Each channel of a 96-channel pipettor ends in one of these, which holds a disposable plastic tip and leads air to it. It fixes into an M4 x 0.5 thread, 6.5 mm deep, in the underside of a block; neighbours stand at 9 mm pitch. The tip has a locking ring of 5.7 mm bore near its mouth, a shelf 5.5 mm below the mouth and a sealing ring of 4.5 mm bore 8 mm below it. It goes on with up to 8 N and comes off with 7 N. A stripper plate with 6.3 mm holes rests with its lowest face 7 mm below the block, and slides 8 mm down over the part to push the tip off; the seated mouth must lie just under the plate. Ethanol vapour is present. That makes 28,800 a year.

Everything is round except the catch for the tip, and the number is large, so it is turned from 303 stainless bar, with three flats milled afterwards.

Heights run down from the block. A 5.4 mm shoulder at 13 mm stops the tip's shelf, which puts the mouth at 7.5 mm, 0.5 mm under the resting plate. The sealing ring then lies at 15.5 mm, on a 4.6 mm nose: 0.1 mm of interference. The nose tapers to 4 mm at its end as a lead-in.

The locking ring must snap over something wider than 5.7 mm. A full 6 mm collar would stretch the whole ring, so the flats, 2.6 mm from the axis, leave three lobes of about 60° each, and the ring can give between them.

No diameter exceeds 6 mm, so the plate slides over it all. The 1.8 mm bore keeps the air volume small. A relief behind the M4 thread lets the body seat flat, and sealant closes the thread.

The part in OpenSCAD (millimetres):

```openscad
/* Tip fitting. For the maker's own 300 ul tip, whose shelf stops on the shoulder at -13. Its mouth then lies at -7.5, its 5.7 locking ring behind the
three lobes, and its 4.5 sealing ring on the nose at -15.5. M4 x 0.5 with sealant. */

$fn = 96;

FITTING = [[0.9, -18], [2, -18], [2.3, -16], [2.3, -13], [2.7, -13], [2.7, -11], [3, -8.8], [3, -8.6], [2.7, -8], [2.7, -6.5], [3, -6], [3, 0],
           [1.65, 0], [1.65, 1], [2, 1], [2, 4.6], [1.6, 5], [0.9, 5]];
LOBE_FLAT = 2.6;
LOBE_TOP = -7.5;

difference() {
    rotate_extrude() polygon(FITTING);
    for (a = [0, 120, 240])
        rotate([0, 0, a])
            translate([LOBE_FLAT, -3, LOBE_TOP - 6])
                cube([2, 6, 6]);
}
```
